Under the nose of a robotic mower, the terminals of two charging pins (29.4 V) and two infrared receivers sit in a shallow box that is open downward. Please close it against grass, stones and fingers. Water that gets in must run out again, and a dealer must be able to reach the terminals.

Take the middle of the rear rim's inner face as the datum, y forward. The front rim's inner face is an arc of radius 266.8 about a point 222.2 behind the datum, which puts it at y 44.6 on the midline. Two ribs 1.8 thick close the sides at x ±82. Two bosses for 2.9 screws stand at (±58, 8.8). Ribs and bosses end in one plane, 2 above the lower edges of both rims; nothing but screw heads may hang below those edges. We build 10,000 mowers a year.

All seats lie in one plane, so the cover can be a flat sheet, and a steel-rule die cuts it without a mould. ABS 2 mm thick fills the recess exactly and ends flush with the rims, where no kerb or root can catch its edge.

The outline follows the box. It is 166 wide, so its ends lap the side ribs fully, and its front edge has a radius of 266.3. That leaves 0.5 mm to the front and rear rims, where a finger can't enter. But that gap alone wouldn't surely drain the box: surface tension can hold 2 × 0.072 / (1000 × 9.81 × 0.0005) = 0.029 m of water over so narrow a gap, more than the box is deep, and mud soon shuts it. So the sheet has two round-ended drain slots 5 × 20, long side across the mower, centred at (±20, 22). With an edge of 45.7 mm round 94.6 mm², each holds back 0.072 × 0.0457 / (1000 × 9.81 × 0.0000946) = 0.0035 m at most, which stays below the terminals, and still keeps fingers out. Stones over 5 mm stay out too, and finer grit can fall out again. A blade of grass would fit through, but the sheet rides 78 mm above the ground and the highest cut is 60, so mown grass ends 18 mm below the slots. The corners are rounded 1.

Two 3.2 mm holes take the 2.9 screws, so the cover comes off with one driver.

The model, in build123d:

```python
"""Nose cover, drawn in the mower's axes: the nose points to -y, the brief's datum lies at (0, -304.2), and the underside on z = 0."""

from build123d import *

SIDES = (1, -1)  # left, right
WALL = 3.2  # thickness of the rims
SMALL_CLEAR = 3.2
DECK_R, DECK_Y = 270, -82
BUMP_TRAVEL = 5  # gap between the rear rim and the chassis behind it
NOSE_HALF, NOSE_T, NOSE_SCREW = 82, 2, (58, -313)  # a box round the pins' terminals and the eyes, shut from below
DRAIN_L, DRAIN_W, DRAIN_AT = 20, 5, (20, -326.2)  # slots wide enough to let water go, and too narrow for a finger
PROW = [(168, -168), (172, -190), (146, -266), (110, -296)]  # left half of the chassis's outline there; the last y is its front edge


def both_sides(points):
    """The points and their images on the other side."""
    return [(side * x, *rest) for x, *rest in points for side in SIDES]


def nose_cover_sizes():
    """Half its width, its rear edge, and the radius of its front: it lies between the bumper's front and rear rims, 0.5 clear of each."""
    return NOSE_HALF + 1, PROW[-1][1] - BUMP_TRAVEL - WALL - 0.5, DECK_R - WALL - 0.5


half, rear, r = nose_cover_sizes()
with BuildPart() as cover:
    with BuildSketch() as plan:
        with Locations((0, rear)):
            Rectangle(2 * half, DECK_R, align=(Align.CENTER, Align.MAX))
        with Locations((0, DECK_Y)):
            Circle(r, mode=Mode.INTERSECT)
        fillet(plan.vertices(), 1)
        with Locations(*both_sides([NOSE_SCREW])):
            Circle(SMALL_CLEAR / 2, mode=Mode.SUBTRACT)
        with Locations(*both_sides([DRAIN_AT])):
            SlotOverall(DRAIN_L, DRAIN_W, mode=Mode.SUBTRACT)
    extrude(amount=NOSE_T)

result = cover.part
```
